A robot arm stands beside a fryer on four square posts. This part joins the posts to the kitchen floor.

- Posts: 90 x 90 mm, centred at (±50, ±50) mm from the plate's middle.
- Each post offers M8 threads, 20.5 mm deep, at its lower end. Use those at (±72.5, ±72.5) and (±27.5, ±27.5) mm.
- Floor: flat concrete, drilled for four M12 anchors with 24 mm washers. They must be reachable from above with the posts in place.
- Patch of floor available: 300 x 300 mm.
- Load: an overturning moment of 200 N m from any side.
- Wet floor, cleaned daily.
- 2,000 a year.

The posts cover 190 x 190 mm, so the anchors have to lie outside that square and still inside the patch. I put them on 228 x 198 mm. A 24 mm washer then clears the posts by 7 mm, and the plate comes to 260 x 230 mm with 16 mm from each hole's centre to the edge. Across the narrow side, 200 N m pulls each of two anchors with 200 / (2 × 0.198) = 505 N, which is light work for M12 in a 13 mm hole.

The post screws enter from below. Their heads are countersunk, because the plate must lie flat on the floor. At 12 mm thick, the plate keeps 7.5 mm of metal under each head, and an M8 x 30 enters the post by 18 mm.

It is milled from 6061-T6 plate and anodised. That does not rust, but wet concrete is alkaline and eats the anodised skin and then the aluminium. So the underside, edges and anchor holes get an epoxy coat 0.1 mm thick, which still leaves an M12 anchor 0.4 mm all round. The countersinks are masked, so that the screws clamp on metal, and are filled flush with sealant once the posts are on. When the plate is bolted down, a bead of sealant round its edge and under each anchor's washer keeps the washing water out. The upright corners are rounded to 10 mm.

The model, in CadQuery:

```python
"""Foot plate."""

import cadquery as cq

CLEAR = {2: 2.4, 2.5: 2.9, 3: 3.4, 4: 4.5, 5: 5.5, 6: 6.6, 8: 9}  # ISO 273
SUNK_HEAD = 2.24  # ISO 10642: head diameter over thread
FOOT_PLATE, FOOT_HOLES, ANCHOR_HOLE = (260, 230, 12), (228, 198), 13
PROFILE, PROFILE_PITCH, PROFILE_GAP = 90, 45, 10  # strut profile with 10 mm slots

POST_PLACES = [(x * (PROFILE + PROFILE_GAP) / 2, y * (PROFILE + PROFILE_GAP) / 2) for x in (-1, 1) for y in (-1, 1)]
PROFILE_CORES = [(x * PROFILE_PITCH / 2, y * PROFILE_PITCH / 2) for x in (-1, 1) for y in (-1, 1)]
STAND_SCREWS = [(px + cx, py + cy) for px, py in POST_PLACES for cx, cy in PROFILE_CORES if (px * cx > 0) == (py * cy > 0)]
STAND_SCREW = (8, 30)


def make_foot_plate():
    """Anchored to the floor at its corners"""
    # Anodised, then 0.1 mm of epoxy on underside, edges and anchor holes against the wet concrete, with the countersinks masked. Drawn without the coat
    return (
        cq.Workplane("XY")
        .box(*FOOT_PLATE, centered=(True, True, False))
        .edges("|Z")
        .fillet(10)
        .faces("<Z")
        .workplane(origin=(0, 0, 0))
        .pushPoints(STAND_SCREWS)
        .cskHole(CLEAR[STAND_SCREW[0]], SUNK_HEAD * STAND_SCREW[0], 90)
        .faces(">Z")
        .workplane(origin=(0, 0, 0))
        .rarray(*FOOT_HOLES, 2, 2)
        .hole(ANCHOR_HOLE)
    )


result = make_foot_plate()
```
